This shaft drives both legs of a 40 g walking toy and passes motion on to the speed governor.

Datum: its own axis and the toy's middle plane; minus is the right side, in mm.
- Acetal case walls, 4.5 to 5.5 on the right and 4.6 to 5.5 on the left, with holes of 2.48. A partition from +0.6 to +1.4 has a 2.65 hole.
- Driven by an acetal gear: module 0.3, 41 teeth, shift -0.5, centre 7.6 away, from -1.6 to +0.5. This shaft turns 4.1 times as fast.
- It drives an 8-tooth pinion, shift +0.5, centre 5.65 away, from -3.3 to -1.9, 3.75 times as fast. Another wheel comes within 1.9 of the axis from -4.3 to -3.3.
- A cam sits on each end from 5.65 to 9.65, with a 2.32 bore and a flat 0.76 from the centre. The cams must stand half a turn apart and never come off.

Torque: 3.6 N mm, or 15 if a child forces the knob. 300,000 a year.

Both neighbouring gears and the bearings are acetal, so this is PA6, to avoid running a plastic on itself. Shaft, wheel and pinion are one injection moulding, and the two gears share one side of the mould, so they run true to each other.

The ratios fix 10 teeth on the pinion and 30 on the wheel. The pinion has a positive profile shift, which thickens its few teeth.

The shaft is 2.4 mm across. Its torsion at 15 N mm is only 6 MPa in the full section. A 3.2 mm hub sets the end play against the right wall, and passes the neighbouring wheel with 0.3 mm to spare.

Flats on opposite sides of the two ends set the cams half a turn apart without any adjustment, and their shoulders stop the cams at 5.65 mm. The ends are moulded long. After assembly each is upset hot into a head, 3.2 mm across and 0.6 high, which locks its cam.

The model, in build123d:

```python
"""Cam shaft."""

from math import acos, cos, degrees, pi, radians, sin, tan
from build123d import *

def polar(radius, angle, centre=(0, 0)):
    return Vector(centre) + Vector(radius * cos(radians(angle)), radius * sin(radians(angle)))


UP = (Align.CENTER, Align.CENTER, Align.MIN)
LEAD_IN = 0.3
CASE_W = 11
FLOOR, LID, PLATE = 1, 0.9, 0.8  # thickness of the gear case's floor, the spring case's floor and the partition
SPRING_ROOM = 3.2
SIDE = CASE_W / 2
GEAR_FLOOR, SPRING_FLOOR = -SIDE + FLOOR, SIDE - LID
SPRING_RIM = SPRING_FLOOR - SPRING_ROOM
GEAR_RIM = SPRING_RIM - PLATE
END_PLAY = 0.1
MODULE, PRESSURE_ANGLE, DEDENDUM, BACKLASH = 0.3, 20, 1.4, 0.08  # the backlash comes off the wheels alone
WHEEL_FLARE, PINION_FLARE = 0.13, 0.04  # by which the teeth widen on each side toward their roots
CAM_PINION = 10
CAM_TEETH = 30
SHIFT, STUB = 0.5, 0.1  # profile shift, and what the pinions' tips lose, in modules
LOW, HIGH = GEAR_FLOOR + END_PLAY, GEAR_RIM - END_PLAY
TIER_2 = (-3, -1.9)
CAM_SHAFT_D = 2.4
CAM_HUB_D = 3.2
LEG_X = 5.65
THIGH_T = 3
FLANGE_T = 0.9
FLAT = 0.8
CAM_HEAD_D, CAM_HEAD_H = 3.2, 0.6
LEG_OUT = LEG_X + THIGH_T + END_PLAY


def rod(d, start, end, at=(0, 0), mode=Mode.ADD):
    """Adds a cylinder along z to the part in hand."""
    with Locations((*tuple(at)[:2], min(start, end))):
        Cylinder(d / 2, abs(end - start), align=UP, mode=mode)


def layer(sketch, start, end, taper=0, mode=Mode.ADD):
    """Extrudes a sketch between two heights in the part in hand."""
    extrude(Plane.XY.offset(start) * sketch, amount=abs(end - start), dir=(0, 0, end - start), taper=taper, mode=mode)


def gear_outline(teeth, pinion=False):
    """An involute spur gear with a tooth along +x."""
    shift, stub, thinning, flare = (SHIFT, STUB, 0, PINION_FLARE) if pinion else (-SHIFT, 0, BACKLASH, WHEEL_FLARE)
    pitch, angle = MODULE * teeth / 2, radians(PRESSURE_ANGLE)
    base, tip, root = pitch * cos(angle), pitch + MODULE * (1 + shift - stub), pitch - MODULE * (DEDENDUM - shift)
    at_pitch = 90 / teeth + degrees((MODULE * shift * tan(angle) - thinning / 2) / pitch)

    def half_tooth(r):
        roll = acos(min(base / r, 1))
        return at_pitch + degrees(tan(angle) - angle - tan(roll) + roll)

    radii = [base + (tip - base) * share for share in (0, 0.15, 0.4, 0.7, 1)]
    foot = half_tooth(base) + degrees(flare / root)
    with BuildSketch() as gear:
        with BuildLine():
            for k in range(teeth):
                middle = 360 * k / teeth
                for side in (-1, 1):
                    flank = [polar(r, middle + side * half_tooth(r)) for r in radii]
                    Spline(flank)
                    TangentArc(flank[0], polar(root, middle + side * foot), tangent=-flank[0])
                CenterArc((0, 0), tip, middle - half_tooth(tip), 2 * half_tooth(tip))
                CenterArc((0, 0), root, middle + foot, 360 / teeth - 2 * foot)
        make_face()
    return gear.sketch


headed = True

end = LEG_OUT + FLANGE_T
with BuildPart() as shaft:
    rod(CAM_SHAFT_D, -LEG_X, LEG_X)
    rod(CAM_HUB_D, LOW, TIER_2[0])
    layer(gear_outline(CAM_TEETH), *TIER_2)
    layer(gear_outline(CAM_PINION, pinion=True), TIER_2[1], HIGH)
    # Opposite flats set the cams half a turn apart. Each end is upset hot into a head once its cam is on.
    for side in (1, -1):
        with BuildSketch(Plane.XY.offset(side * LEG_X)) as seat:
            Circle(CAM_SHAFT_D / 2)
            split(bisect_by=Plane((-side * FLAT, 0, 0), z_dir=(side, 0, 0)))
        upset = 0 if headed else CAM_HEAD_H * pi * CAM_HEAD_D**2 / 4 / seat.sketch.area
        extrude(amount=side * (end + upset - LEG_X))
        if headed:
            rod(CAM_HEAD_D, side * end, side * (end + CAM_HEAD_H))
    chamfer(shaft.edges().group_by(Axis.Z)[0] + shaft.edges().group_by(Axis.Z)[-1], LEAD_IN / 2 if headed else LEAD_IN)

result = shaft.part
```
